Above the service panel at the back of a plasma etcher, an opening 1080 mm wide between the side panels and 650 high needs a removable cover, 12 a year. Measured from the opening's middle and its lower edge, the posts have M5 threads 520 to either side, 62 and 590 up, and the top rail has one at the middle, 625 up; two hanging pins with 6 mm spigots belong 520 to either side, 540 up, and a safety switch's plunger presses on the inner face 487.5 towards the machine's left, 100 up. The cover carries two bought flush pulls, which snap into cut-outs of 117 x 59 in 2 mm sheet, and it must pass up to 370 m3/h of cooling air but no finger.

Posts and top rail already form a flat seat, so the cover can be a flat sheet without folds. I laser-cut it from 2 mm DC01, the thickness that the pulls' catches need. At 1076 x 648 it has 2 mm of gap at each side and below, and weighs about 1.076 x 0.648 x 2 x 7.85 = 11 kg, which one person can lift by the two pulls, 600 apart.

Air passes through 36 slots of 80 x 6, together 17,000 mm². If all 370 m3/h went this way, it would flow at 0.103 / 0.017 = 6 m/s. A finger doesn't enter a 6 mm slot. The slots lie near the top, where warm air gathers, and leave the sheet plain where the switch's plunger meets it.

The five screw holes are 6.6, which gives the M5 screws 0.8 of play all round. Two 6 mm holes take the spigots of the hanging pins.

The part in CadQuery (millimetres):

```python
"""Upper rear cover, seen from behind: y up, z out of the machine.

The origin is the middle of its inner face, 326 above the opening's lower edge.
Constants that end in _Z are heights above the floor, where that edge lies at 1200.
"""

import cadquery as cq

BOTH = (-1, 1)


def middle(span):
    return (span[0] + span[1]) / 2


def length(span):
    return span[1] - span[0]


CLEAR = {3: 3.4, 4: 4.5, 5: 5.5, 6: 6.6, 8: 9, 10: 11}
SHEET = 2
THICK = 3
FRAME_X = (10, 1090)
TOP_Z = 1850
POST_W = 40
RAIL = 50
POST_X = (FRAME_X[0] + POST_W / 2, FRAME_X[1] - POST_W / 2)
TOP_RAIL_Z = TOP_Z - RAIL / 2
COVER_W = length(FRAME_X) - 4
UPPER_COVER_Z = (1202, TOP_Z)
MID_Z = middle(UPPER_COVER_Z)
UPPER_COVER_SCREWS = [
    *[(i * length(POST_X) / 2, j * (length(UPPER_COVER_Z) - 120) / 2) for j in BOTH for i in BOTH],
    (0, TOP_RAIL_Z - MID_Z),
]
HANG_DOWN = 110
HANG_SPIGOT = 6
COVER_PINS = [(s * length(POST_X) / 2, UPPER_COVER_Z[1] - HANG_DOWN - MID_Z) for s in BOTH]
COVER_PULLS = [(s * 300, 60) for s in BOTH]
VENT_SLOT, VENT_PITCH, VENT_Z = (80, 6), (110, 16), (310, 1730)
BEZEL_LAP = 1.5
PULL_SIZE = (62, 120)

zs = UPPER_COVER_Z
vent_z = VENT_Z[1]

cover = (
    cq.Workplane("XY")
    .box(COVER_W, length(zs), SHEET, centered=(True, True, False))
    .edges("|Z")
    .fillet(THICK)
)

vents = (
    cq.Workplane("XY", origin=(0, vent_z - middle(zs), 0))
    .rarray(*VENT_PITCH, 6, 6)
    .slot2D(*VENT_SLOT)
    .extrude(SHEET)
)
screw_holes = cq.Workplane("XY").pushPoints(UPPER_COVER_SCREWS).circle(CLEAR[6] / 2).extrude(SHEET)
pin_holes = cq.Workplane("XY").pushPoints(COVER_PINS).circle(HANG_SPIGOT / 2).extrude(SHEET)

# The pulls lie on their sides
pull_cut_outs = (
    cq.Workplane("XY")
    .pushPoints(COVER_PULLS)
    .rect(PULL_SIZE[1] - 2 * BEZEL_LAP, PULL_SIZE[0] - 2 * BEZEL_LAP)
    .extrude(SHEET)
)

result = cover.cut(vents).cut(screw_holes).cut(pin_holes).cut(pull_cut_outs)
```
